Six transistors under a robot joint's drive board give off 7 W in a sealed housing. This part leads that heat down into the aluminium bulkhead. The origin is on the bulkhead's face, at the motor's axis; z points to the board.

- Board underside: z = 25. The transistors lie over x −6 to 15, y 16 to 41, and stand 1 mm down from the board. A 2.5 mm gap pad goes between the board and this part, and they press into it.
- Bulkhead: flat to radius 46, with M3 threads at (−1.5, 37.5) and (10.5, 37.5), 7 deep.
- Spinning beneath: a brake star to radius 29.5, up to z = 2.9; encoder rings to radius 22, up to z = 17.5.
- A post stands from x = 15.8 outward.
- 1500 a year.

The heat starts above spinning parts and must land outside them, so the block is an angle: a leg on the bulkhead and a shelf over the rings. Both have one constant section, so I saw it from a 6061 bar extruded to this section and only drill it. Stock angle has legs of one thickness, so the bar needs its own die.

The top is at 22.5 mm, which leaves exactly the pad's 2.5 mm under the board. The transistors press 1 mm into it, which gives them good contact. The shelf is 4 mm thick and clears the encoder rings by 1 mm. The leg starts at y = 31.5, 2 mm outside the star.

The leg is 10 mm thick and 21 mm long. Carrying 7 W down its height costs about 5 K; the shelf adds 2 to 3 K, as the heat enters along its length.

Two M3 screws pull the leg down. Their heads sit in 12 mm deep counterbores, well below the pad, so they stay clear of it and M3 × 16 screws reach the threads. But the counterbores leave two 6 mm holes in the top, and the pad passes hardly any heat there. The board's layout must keep all six transistors off these holes, or those above them run hotter than the rest.

The model, in CadQuery:

```python
"""Heat block. Leads the bridge's 7 W into the bulkhead, over the brake and the encoder rings: about 20 K from transistors to casting."""

import cadquery as cq

CLEAR = {2: 2.4, 2.5: 2.9, 3: 3.4, 4: 4.5, 5: 5.5, 6: 6.6, 8: 9, 16: 17.5}
BLOCK_X, BLOCK_L, BLOCK_Y, BLOCK_LEG, BLOCK_SHELF = -6, 21, (16, 41.5), 10, 4  # heat block under the board's six transistors
BLOCK_SCREWS, BLOCK_SEAT, PAD_T = ((-1.5, 37.5), (10.5, 37.5)), 10.5, 2.5
POST_M, BOARD_Z = 3, 25
BLOCK_TOP = BOARD_Z - PAD_T
BLOCK_SECTION = [(BLOCK_Y[1] - BLOCK_LEG, 0), (BLOCK_Y[1], 0), (BLOCK_Y[1], BLOCK_TOP), (BLOCK_Y[0], BLOCK_TOP), (BLOCK_Y[0], BLOCK_TOP - BLOCK_SHELF), (BLOCK_Y[1] - BLOCK_LEG, BLOCK_TOP - BLOCK_SHELF)]

result = (
    cq.Workplane("YZ", origin=(BLOCK_X, 0, 0))
    .polyline(BLOCK_SECTION)
    .close()
    .extrude(BLOCK_L)
    .copyWorkplane(cq.Workplane("XY", origin=(0, 0, BLOCK_TOP)))
    .pushPoints(BLOCK_SCREWS)
    .cboreHole(CLEAR[POST_M], 2 * POST_M, BLOCK_TOP - BLOCK_SEAT)
)
```
